A trench roller's drum gets wider by a bolt-on ring at each end. Please design the part inside that ring that bolts it to the drum.

Take the drum's end face as datum.
- It has five M16 threads, 19 mm deep, on a 320 mm circle, the first at 18 degrees.
- Ten M16 bolt heads on a 140 mm circle and a 100 mm hub nose stand 10 mm proud of it. They must stay reachable with the ring in place.
- The ring is rolled plate of 460.6 mm bore, not truly round. Your part stays in it for good.

Worst load: the ring alone stands on a stone, with 23 kN acting 67 mm out from the datum, and 950 N m of drive torque. It vibrates at 42 Hz. Quantity: 1,600 a year.

This is a flat plate with holes, so it is laser-cut from 12.7 mm S355, which welds to the ring without trouble.

A full disc of 460.6 mm wouldn't enter an oval ring. The body is therefore 458 mm, 1.3 mm clear all round, and three nibs 40 mm wide reach 460.4 mm to centre it. A tight nib can be dressed by hand, and the fillet weld bridges the gap.

Five 17.5 mm holes match the threads. The stone load tips the ring with 23 kN × 67 mm = 1.5 kN m, which adds about 4 kN to the most loaded bolt. The torque puts 950 / 0.16 = 5.9 kN on the bolt circle. The 23 kN also pushes the ring sideways across the joint. The bolts have play in their holes, so friction must hold up to 23 + 5.9 = 29 kN. Five M16 bolts of class 10.9, tightened to 100 kN each, hold 5 × 100 kN × 0.12 = 60 kN, and the 4 kN hardly eases their grip. Thread locker keeps them tight at 42 Hz. A 30 mm bolt leaves 17.3 mm in the thread.

The 240 mm bore clears the hub's bolt heads by 36 mm, enough for a socket, and leaves 31 mm of plate inside the bolt holes.

The model, in build123d:

```python
"""Extension flange."""

import math
from build123d import *

T13 = 12.7
CLEAR = {3: 3.4, 4: 4.5, 5: 5.5, 6: 6.6, 8: 9, 10: 11, 12: 13.5, 16: 17.5, 20: 22}
DISC_D = 458
DISC_NIB = (460.4, 40)
EXTENSION_BORE = 240


def polar(radius, angle):
    return radius * math.cos(math.radians(angle)), radius * math.sin(math.radians(angle))


def circle_of(count, radius, start=0):
    return [polar(radius, start + 360 * k / count) for k in range(count)]


def holes(d, points):
    """Round holes in the sketch that is being drawn."""
    with Locations(*points):
        Circle(d / 2, mode=Mode.SUBTRACT)


EXTENSION_SCREWS = circle_of(5, 160, 18)


def disc_outline():
    """Three nibs centre a disc in an oval shell too, and are dressed if they are tight; the fillet weld runs all round, on the side that nothing is bolted to."""
    d, wide = DISC_NIB
    with BuildSketch(mode=Mode.PRIVATE) as disc:
        with PolarLocations(d / 2, 3):
            Rectangle(wide, wide)
        Circle(d / 2, mode=Mode.INTERSECT)
        Circle(DISC_D / 2)
    return disc.sketch


with BuildPart() as flange:
    with BuildSketch():
        add(disc_outline())
        holes(EXTENSION_BORE, [(0, 0)])
        holes(CLEAR[16], EXTENSION_SCREWS)
    extrude(amount=T13)

result = flange.part
```
